- Last gear of a walking toy: it turns the crankshaft that moves all four legs, at 60 rpm. One per toy, 100,000 a year.
- Datum: the crankshaft's axis at the gearbox's mid-plane.
- Crankshaft: steel hexagon, 5 mm across flats.
- Driving pinion: module 0.5, 14 teeth shifted +0.3, axis 14.05 away, from 5.6 to 0.4 mm right. When the clutch slips it moves another 0.9 right and must stay in mesh. Ratio 3:1.
- A crank's end face stands 5.5 right.
- A wheel of 21.7 mm on the pinion's axle starts 1.9 left.
- Gearbox walls lie 11.5 from the axis, below and ahead.
- Torque: 0.04 N m walking, 0.08 when the clutch slips.
- Greased, closed box.

The worst tooth load is small: 80 N mm / 10.5 mm = 7.6 N. Moulded acetal carries that and runs quietly on the pinion.

Three to one gives 42 teeth. Shifting them in by 0.2 against the pinion's +0.3 brings the centres to exactly 14.05. The tip diameter is 21.8 mm, which leaves 0.6 mm to the walls.

The teeth are 3 mm wide, from 5.5 to 2.5 right. With the pinion pushed over by the clutch it still covers 6.5 to 1.3, so the full width stays in mesh.

The gear lies flat against the crank's end. A 9 mm hub carries the hexagon on to 1.2 left, for 6.7 mm of length, so that the gear does not wobble. It has to stop there: the other wheel's rim passes 3.2 mm from the shaft's axis, and 0.7 mm remains between them. The hexagon is 0.08 mm tight, which only takes out play; its flats carry the torque.

CAD program (FreeCAD, mm):

```python
"""Output gear. It lies against the right crank's journal; its hub ends short of the clutch wheel.

z runs along the crankshaft from the gearbox's mid-plane, and points to the toy's left.
"""

import math
import FreeCAD as App
import Part
from FreeCAD import Vector

UP = Vector(0, 0, 1)
DOWN = Vector(0, 0, -1)
DRAFT = 0.6
HEX_AF = 5
GRIP = 0.08
JOURNAL_Y = 5.5
MODULE, PRESSURE, OUTPUT_SHIFT, BACKLASH = 0.5, math.radians(20), -0.2, 0.03
WHEEL = 42
FACE_W = 2.5
CLUTCH_WHEEL_Y = 1.9
OUTPUT_Y = -JOURNAL_Y


def slope(degrees):
    return math.tan(math.radians(degrees))


def post(start, way, d, length, draft=DRAFT):
    """A round boss or hole, d across at its start, that widens by the draft along its way."""
    return Part.makeCone(d / 2, d / 2 + length * slope(draft), length, start, way)


def lead_in(z, d, size=0.3):
    """The chamfer at the mouth of a hole that goes down from z."""
    return post(Vector(0, 0, z - size - 0.1), UP, d - 0.2, size + 0.1, 45)


def hex_bore(start, end):
    """A hexagon that grips the crankshaft."""
    r = (HEX_AF - GRIP) / math.sqrt(3)
    corners = [Vector(r * math.cos(math.radians(60 * k)), r * math.sin(math.radians(60 * k)), start) for k in range(6)]
    return Part.Face(Part.makePolygon(corners + corners[:1])).extrude(UP * (end - start))


def tooth_angle(count, shift, r):
    """Half the angle that an involute tooth takes up at the radius r."""
    pitch = MODULE * count / 2
    roll = math.acos(min(pitch * math.cos(PRESSURE) / r, 1))
    return (math.pi / 2 + 2 * shift * math.tan(PRESSURE)) / count - BACKLASH / 2 / pitch + math.tan(PRESSURE) - PRESSURE - math.tan(roll) + roll


def teeth(count, at, shift):
    """The outline of a spur gear at that height."""
    pitch = MODULE * count / 2
    root, tip = pitch - MODULE * (1.25 - shift), pitch + MODULE * (1 + shift)
    start, edges = pitch * math.cos(PRESSURE), []
    middle = 0.6 * start + 0.4 * tip

    def spot(k, flank, r):
        angle = 2 * math.pi * k / count + flank * tooth_angle(count, shift, r)
        return Vector(r * math.cos(angle), r * math.sin(angle), at)

    for k in range(count):
        edges += [
            Part.LineSegment(spot(k, -1, root), spot(k, -1, start)).toShape(),
            Part.Arc(spot(k, -1, start), spot(k, -1, middle), spot(k, -1, tip)).toShape(),
            Part.LineSegment(spot(k, -1, tip), spot(k, 1, tip)).toShape(),
            Part.Arc(spot(k, 1, tip), spot(k, 1, middle), spot(k, 1, start)).toShape(),
            Part.LineSegment(spot(k, 1, start), spot(k, 1, root)).toShape(),
            Part.LineSegment(spot(k, 1, root), spot(k + 1, -1, root)).toShape(),
        ]
    return Part.Face(Part.Wire(edges))


end = CLUTCH_WHEEL_Y - 0.7
gear = teeth(WHEEL, OUTPUT_Y, OUTPUT_SHIFT).extrude(UP * (FACE_W + 0.5))
gear = gear.fuse(post(Vector(0, 0, end), DOWN, HEX_AF + 4, end - OUTPUT_Y)).removeSplitter()
gear = gear.cut(hex_bore(OUTPUT_Y, end)).cut(lead_in(end, HEX_AF + 0.5))

result = gear.removeSplitter()
Part.show(result)
```
